- Job: the foot of a 30 kg hand-worked bench printer. It carries the welded frame and bolts to the bench.
- Datum: x = 0 at the pedestal's left end, y = 0 at the base's front edge.
- The pedestal stands on x 0 to 225, y 8 to 208; a back plate stands behind it to y = 216. Both are steel and are joined to this part for good.
- Four M8 bench bolts, which must be reached from outside the pedestal.
- A work table overhangs to the left. It comes down to 34 mm above the bench, and a clamp lever behind it to 13 mm.
- Worst load: 250 N down on a handle at x = -220, y = 8.
- Room on the bench: x -230 to 270, y -30 to 260.
- Dry workshop, some ink and solvent. 400 a year.

The pull at x = -220 tries to tip the machine over its left edge, so the base reaches out to x = -90 under the table. The tipping moment is then 250 N x 130 mm = 32.5 Nm. Even without the machine's weight, the two right-hand bolts, 328 mm from that edge, hold it with about 50 N each.

It is laser cut from 8 mm S235, which welds to the frame and is powder coated with it. The plate is 340 x 225 mm.

At the right, two ears 40 mm wide stand 25 mm out past the pedestal and carry the bolts at x = 238. The plate between them is left out, which saves 0.2 kg. The holes are 9 mm, 12 mm from the side edges and 16 mm from front and back.

CAD program (CadQuery, mm):

```python
"""Base."""

import cadquery as cq

HEAVY = 8
M3, M4, M5, M6, M8 = 3, 4, 5, 6, 8
CLEAR = {M3: 3.4, M4: 4.5, M5: 5.5, M6: 6.6, M8: 9}  # clearance holes
BASE_LEFT, BASE_RIGHT, BASE_D, EAR = -90, 250, 225, 40
BENCH_HOLES = [(x, y) for x in (BASE_LEFT + 12, BASE_RIGHT - 12) for y in (16, BASE_D - 16)]  # for M8
PED_L = 225

notch = cq.Workplane("XY", origin=(PED_L, EAR, 0)).box(
    BASE_RIGHT - PED_L, BASE_D - 2 * EAR, HEAVY, centered=False
)

base = (
    cq.Workplane("XY", origin=(BASE_LEFT, 0, 0))
    .box(BASE_RIGHT - BASE_LEFT, BASE_D, HEAVY, centered=False)
    .cut(notch)
    .edges("|Z")
    .fillet(1.5)
    .faces(">Z")
    .workplane(origin=(0, 0, 0))
    .pushPoints(BENCH_HOLES)
    .hole(CLEAR[M8])
)

result = base
```
